The shaft joins the turning bell of a small outrunner motor to its two bearings. Heights are from the underside of the motor's base.

- Bearings: 2 mm bore. The outer faces of their inner rings lie at −0.6 and 8.6 mm.
- A wave washer, 3.1 mm outside, sits on the upper ring and must be held at a height of 0.15 mm to preload the bearings.
- Below the lower ring goes a DIN 6799 clip, size 1.5, 0.4 mm thick.
- The bell has a 3.00 mm bore from 9.8 to 12.2 mm and must never work loose.
- The rotor lifts with up to 1.25 N at 7,700 rpm. Magnets and blades both act on the bell, so the shaft carries no drive torque.
- 240,000 a year.

Two diameters are needed: 2 mm for the bearings and 3 mm for the bell. At 240,000 a year it pays to upset the thick end from thin wire instead of turning nearly half of a 3 mm bar to chips. The clip's groove is then turned, and the 420 stainless is hardened and ground.

The thin part is ground to 1.99 mm, a slide fit in the bearings. The head is 3.04 mm, a 0.04 mm press in the bell.

The head's shoulder lies at 8.75 mm, which leaves exactly 0.15 mm over the bearing for the wave washer. At the other end the groove is 1.5 mm in diameter and runs from −1.0 to −0.5 mm, so the clip bears on its lower edge and on the bearing at −0.6. All the lift passes there, with the washer's 0.7 N: 1.95 N over 1.77 mm² is 1.1 MPa. The tip has a 0.2 mm chamfer to enter the bearings.

CAD program (build123d, mm):

```python
"""Motor shaft."""

from build123d import *

TUBE_TOP = 8
BELL_TOP = 12.2
SHAFT_D, SHAFT_HEAD_D, SHAFT_END, SHAFT_PRESS, SHAFT_PLAY = 2, 3, -1.9, 0.04, 0.01
FLANGE_THICK = 0.6
CLIP_GROOVE = 1.5
GROOVE_WIDE = 0.5
CLIP_Z = -1
WAVE_FITTED = 0.15  # the wave washer takes up the end play and keeps the bearings preloaded
SHAFT_SHOULDER = TUBE_TOP + FLANGE_THICK + WAVE_FITTED


def shaft_profile(stock=0.0, groove=True):
    r, head, shoulder = (SHAFT_D - SHAFT_PLAY) / 2 + stock, (SHAFT_HEAD_D + SHAFT_PRESS) / 2 + stock, SHAFT_SHOULDER
    neck = [(r, CLIP_Z), (CLIP_GROOVE / 2, CLIP_Z), (CLIP_GROOVE / 2, CLIP_Z + GROOVE_WIDE), (r, CLIP_Z + GROOVE_WIDE)] * groove
    return [(0, SHAFT_END), (r - 0.2, SHAFT_END), (r, SHAFT_END + 0.2), *neck, (r, shoulder), (head, shoulder), (head, BELL_TOP - 0.3), (head - 0.2, BELL_TOP), (0, BELL_TOP)]


profile = shaft_profile()

with BuildPart() as round_part:
    with BuildSketch(Plane.XZ):
        Polygon(*profile, align=None)
    revolve(axis=Axis.Z)

result = round_part.part
```
